- Lower half of a trainer's pedal; it turns on the crank pin. 2,000 a year.
- Datum: pin axis, x = 0 at the crank disc's face, x outward, z up.
- Steel pin: 10 across, 70 long, with a latch groove at x = 57.
- A peg on the disc, 4 across, stands 6.7 out at 18 from the pin's axis. The turning pedal must pass it.
- Latch key at x = 57: ribs 9 x 20 slide upright by 1.5, its shoulders rest at z = 0, and its button is pressed from below at z = -30.
- Pedal top: rests at z = 0; outline a 65 radius about x = 67, cut off at x = 10 and 124. Four 2.9 mm screws from below at x = 35 and 99, y = ±36.
- A steel weight, 48 x 35 x 16, lies from x = 70.5 with its underside at z = -19.6.
- 67 N from the foot anywhere on the tread; 60 rpm.
- Keep above z = -40.

This half is bearing, latch guide and weight box at once, so I mould it in one piece. Glass-filled nylon is stiff and runs on the steel pin without a bush. Spread over some 50 mm of bore, 67 N would press with only 67 / (10 x 50) = 0.13 MPa, but the tread reaches far past the bore. With the foot at x = 120 the pedal tips and hangs on the last 4.5 mm of bore, at about x = 64: 67 x (120 - 2) / (64 - 2) = 128 N, or 128 / (10 x 4.5) = 2.8 MPa. At 60 rpm the pin slides at 0.031 m/s, which makes 0.09 MPa m/s, close to the 0.1 or so that dry nylon bears. So the bore must be greased at assembly, but it still needs no bush.

The sole is 3 mm thick and follows the top's outline. A sleeve of 8 mm radius carries the bore. The bore is moulded by a slide and then drilled to 10.2 mm, because a long moulded hole would be tapered.

Next to the disc a flange is dished from 8 to 20.6 mm radius, 7.5 mm deep from the disc's face. The peg sweeps out to 20 mm and stands 6.7 mm, so it passes at every angle. A sole cut off at x = 10 like the top would stop short of the flange's back, by 0.1 mm at the sleeve and 0.8 mm at the rim, and the mould can't have steel that thin. So over y = ±24, just past the rim, the sole runs in to x = 9 and joins the flange.

The key slides in a pocket of 9.4 x 20.4 mm, whose walls reach down to z = -23 and guide it. Outboard, a box 22 mm deep holds the weight below the pin, so the tread comes back up when the foot leaves.

The part in build123d (millimetres):

```python
"""Pedal base."""

import math
from build123d import *

PIN_L = 70
PEDAL_GROOVE = 57
COLLAR_R = 23
COLLAR_BORE_R = 20.6
COLLAR_GAP = 1.5
PIN_BORE = 10.2
PEDAL_R = 65
PEDAL_IN = 10
PEDAL_OUT = 124
PEDAL_WALL = 2.4
SOLE_T = 3
PEDAL_MID = (PEDAL_IN + PEDAL_OUT) / 2
PEDAL_SCREWS = [(PEDAL_MID + x, y) for x in (-32, 32) for y in (-36, 36)]
UP = (Align.CENTER, Align.CENTER, Align.MIN)
CUT = Mode.SUBTRACT


def lean(height, degrees):
    return height * math.tan(math.radians(degrees))


def level(z):
    return Plane.XY.offset(z)


def section(*points):
    """Half section (radius, height) of a round piece."""
    with BuildSketch(Plane.XZ) as half:
        Polygon(*points, align=None)
    return half.sketch


def boss(d, root, tip, draft=1.0, mode=Mode.ADD):
    """A round boss, or a cored hole, d across at the height tip and widening toward root."""
    wide = d / 2 + lean(abs(tip - root), draft)
    with Locations((0, 0, min(root, tip))):
        if draft:
            Cone(*((wide, d / 2) if root < tip else (d / 2, wide)), abs(tip - root), align=UP, mode=mode)
        else:
            Cylinder(d / 2, abs(tip - root), align=UP, mode=mode)


def bore(d, z0, z1):
    boss(d, z0, z1, 0, CUT)


def lead_in(d, z, size=0.4):
    """The chamfer at the mouth of a bore; size is negative where it opens downward."""
    boss(d, z, z - size, 45, CUT)


SLEEVE_R = 8
KEY_POCKET = (9.4, 20.4)
HEEL_X, HEEL_W, HEEL_DROP, KEY_BOSS_DROP, KEY_CORNER_R, SLEEVE_END = 64, 44, 22, 23, 3, 66.5


def pedal_plan(inset):
    with BuildSketch() as plan:
        with Locations((PEDAL_MID, 0)):
            Circle(PEDAL_R - inset)
            Rectangle(PEDAL_OUT - PEDAL_IN - 2 * inset, 2 * PEDAL_R, mode=Mode.INTERSECT)
        fillet(plan.vertices(), 12 - inset)
    return plan.sketch


def heel_pocket():
    with BuildPart() as pocket:
        with BuildSketch():
            with Locations(((HEEL_X + PEDAL_OUT) / 2, 0)):
                RectangleRounded(PEDAL_OUT - HEEL_X - 8, HEEL_W - 5, 2)
        extrude(amount=PEDAL_WALL - HEEL_DROP, taper=3)
    return pocket.part


def key_pocket():
    with BuildPart() as pocket:
        with BuildSketch(level(-KEY_BOSS_DROP)):
            with Locations((PEDAL_GROOVE, 0)):
                RectangleRounded(*KEY_POCKET, KEY_CORNER_R)
        extrude(amount=KEY_BOSS_DROP + SLEEVE_R + 1, taper=-0.6)
    return pocket.part


with BuildPart() as base:
    extrude(pedal_plan(0), -SOLE_T, taper=2)
    chamfer(base.edges().group_by(Axis.Z)[0], 0.8)
    with BuildSketch():  # the sole runs into the flange: a slit here would be too thin for the mould's steel
        with Locations((PEDAL_IN - 1, 0)):
            Rectangle(3, 2 * COLLAR_R + 2, align=(Align.MIN, Align.CENTER))
    extrude(amount=-SOLE_T, taper=2)
    with Locations(Rot(0, 90, 0)):  # the dished flange clears the disc's peg
        add(revolve(section((0, COLLAR_GAP), (SLEEVE_R - 0.3, COLLAR_GAP), (SLEEVE_R, 7.5), (COLLAR_BORE_R, 7.5), (COLLAR_BORE_R + 0.3, COLLAR_GAP), (COLLAR_R, COLLAR_GAP + 0.1), (COLLAR_R, PEDAL_IN - 0.8), (SLEEVE_R, PEDAL_IN - 0.1), (SLEEVE_R, PIN_L + 3), (0, PIN_L + 3.5)), Axis.Z, mode=Mode.PRIVATE))
    with BuildSketch():
        with Locations((PEDAL_GROOVE, 0)):
            RectangleRounded(KEY_POCKET[0] + 5.4, KEY_POCKET[1] + 5.4, KEY_CORNER_R + 2.7)
    extrude(amount=-KEY_BOSS_DROP, taper=0.8)
    with BuildPart() as heel:  # it holds the ballast
        with BuildSketch():
            with Locations(((HEEL_X + PEDAL_OUT) / 2, 0)):
                RectangleRounded(PEDAL_OUT - HEEL_X - 3, HEEL_W, 5)
        extrude(amount=-HEEL_DROP, taper=3)
        fillet(heel.edges().group_by(Axis.Z)[0], 3)
    add(heel_pocket(), mode=CUT)
    with Locations((SLEEVE_END, 0, 0)):
        Box(20, 20, 10, align=(Align.MIN, Align.CENTER, Align.MIN), mode=CUT)
    add(key_pocket(), mode=CUT)
    with Locations(Rot(0, 90, 0)):
        bore(PIN_BORE, 0, PIN_L + 1)
        lead_in(PIN_BORE, COLLAR_GAP, -0.8)
    with Locations(*PEDAL_SCREWS):
        bore(3.2, -SOLE_T, 0)

result = base.part
```
